A rotary table is centred by a conical spindle in a flanged bronze bush, and this packing between the bush's flange and the iron hub below it sets the running play, about 0.03 mm on the diameter. The bush sits in a 280 mm bore, its flange is 330 mm across and lies 4 mm above the hub, and its cone widens upward from 210 to 240 mm over 200 mm of height; four M8 screws on a 306 mm circle hold it, and midway between them, on the same circle, two opposite M10 jack screws press on the hub to ease it up. The table covers flange and screws and is lifted off first; an oil pipe enters the flange's edge on one side, square to the jack screws, and bends down about 65 mm outside it. The packing must come out for adjustment while the bush stays in its bore, it sees side loads of up to 35 kN on the cone, and twelve machines are built a year.

The cone turns height into play: 0.1 mm of packing changes the diameter by 0.1 x 30/200 = 0.015 mm. A fitter can therefore set the play on a surface grinder. Thinner packing lowers the bush and opens the play, so grinding can't take up wear; that needs a new, thicker pair. Both pieces have to be ground to the same thickness, or the bush would tilt.

A closed ring could only be changed by pulling the bush. I split it into two pieces that draw out sideways once the table and the oil pipe are off, the jack screws have lifted the flange and the M8 screws are out. Each piece stops 8 mm short of the middle, and the 16 mm gaps let the M10 jack screws through to the hub.

The bore is 281 mm, just clear of the bush, and the outside matches the 330 mm flange. The cone presses down with only 35 x 15/200 = 2.6 kN, under 0.2 N/mm² on the ring. The four M8 screws press harder, with about 17 kN each in class 8.8: 68 kN on 22,500 mm², or 3 N/mm². S235 is ample for both. The pieces are laser cut from 5 mm plate and ground on both faces to about 4 mm; 4 mm plate would clean up too thin, and 0.2 mm less already doubles the play.

The model, in build123d:

```python
"""Cone shim."""

from functools import cache
from math import cos, radians, sin
from typing import NamedTuple
from build123d import *

CONE_Z = (700, 900)
CONE_SEAT = 280
CONE_FLANGE = 24
CONE_SHIM = 4
CUT = Mode.SUBTRACT
UP = (Align.CENTER, Align.CENTER, Align.MIN)
DOWN = (Align.CENTER, Align.CENTER, Align.MAX)
WAYS = {"+z": (0, 0, 0), "-z": (180, 0, 0), "+x": (0, 90, 0), "-x": (0, -90, 0), "+y": (-90, 0, 0), "-y": (90, 0, 0)}
METRIC = {4: (0.7, 4.5, 7, 8, 3), 5: (0.8, 5.5, 8.5, 10, 4), 6: (1, 6.6, 10, 11, 5), 8: (1.25, 9, 13, 15, 6), 10: (1.5, 11, 16, 18, 8),
          12: (1.75, 13.5, 18, 20, 10), 16: (2, 17.5, 24, 26, 14), 20: (2.5, 22, 30, 33, 17), 24: (3, 26, 36, 40, 19)}


def on(way, x=0, y=0, z=0, turn=0):
    """A place whose own z axis points that way, turned about it."""
    return Pos(x, y, z) * Rot(*WAYS[way]) * Rot(0, 0, turn)


def mid(span):
    return (span[0] + span[1]) / 2


def long(span):
    return abs(span[1] - span[0])


def polar(r, angle):
    return (r * cos(radians(angle)), r * sin(radians(angle)))


def circle(d, count, start=0):
    return [polar(d / 2, start + k * 360 / count) for k in range(count)]


def spot(axis, u, v, w):
    """The point at w along an axis; u and v are the other two of x, y, z, in that order."""
    return {"x": (w, u, v), "y": (u, w, v), "z": (u, v, w)}[axis]


def boss(axis, d, span, *centres, mode=Mode.ADD):
    with Locations(*[on("+" + axis, *spot(axis, u, v, mid(span))) for u, v in centres or [(0, 0)]]):
        Cylinder(d / 2, long(span), mode=mode)


def bore(axis, d, span, *centres):
    boss(axis, d, span, *centres, mode=CUT)


class Screws(NamedTuple):
    """A pattern of socket screws: thread, length, what they pass before the thread, and the depth of their counterbores."""
    d: int
    length: int
    grip: float
    places: list
    sunk: float = 0

    @property
    def wall(self):
        return self.grip + self.sunk


def pattern(way, face, points, about=(0, 0)):
    """Places for screws whose heads look that way and bear on the plane at face."""
    return [on(way, *spot(way[1], about[0] + u, about[1] + v, face)) for u, v in points]


def within(frames, screws):
    return [frame * p for frame in frames for p in screws.places]


def drill(screws, frame=Location()):
    """Clearance holes in the piece that stands at frame."""
    with Locations(*within([frame.inverse()], screws)):
        Cylinder(METRIC[screws.d][1] / 2, screws.grip, align=DOWN, mode=CUT)
        if screws.sunk:
            Cylinder(METRIC[screws.d][3] / 2, screws.sunk, align=UP, mode=CUT)


CONE_SCREWS = Screws(8, 50, CONE_FLANGE + CONE_SHIM, pattern("+z", CONE_Z[1], circle(CONE_SEAT + 26, 4, 45)))
HUB_TOP = CONE_Z[1] - CONE_FLANGE - CONE_SHIM


@cache
def make_cone_shim():
    """One of two like pieces under the bush's flange, the other turned half round; z = 0 is the hub's top. They draw out once the flange's jack screws have eased it; 0.1 more on both takes 0.015 off the cone's play."""
    with BuildPart() as p:
        boss("z", CONE_SEAT + 50, (0, CONE_SHIM))
        bore("z", CONE_SEAT + 1, (0, CONE_SHIM))
        split(bisect_by=Plane.ZX.offset(8))
        drill(CONE_SCREWS, Pos(0, 0, HUB_TOP))
    return p.part


result = make_cone_shim()
```
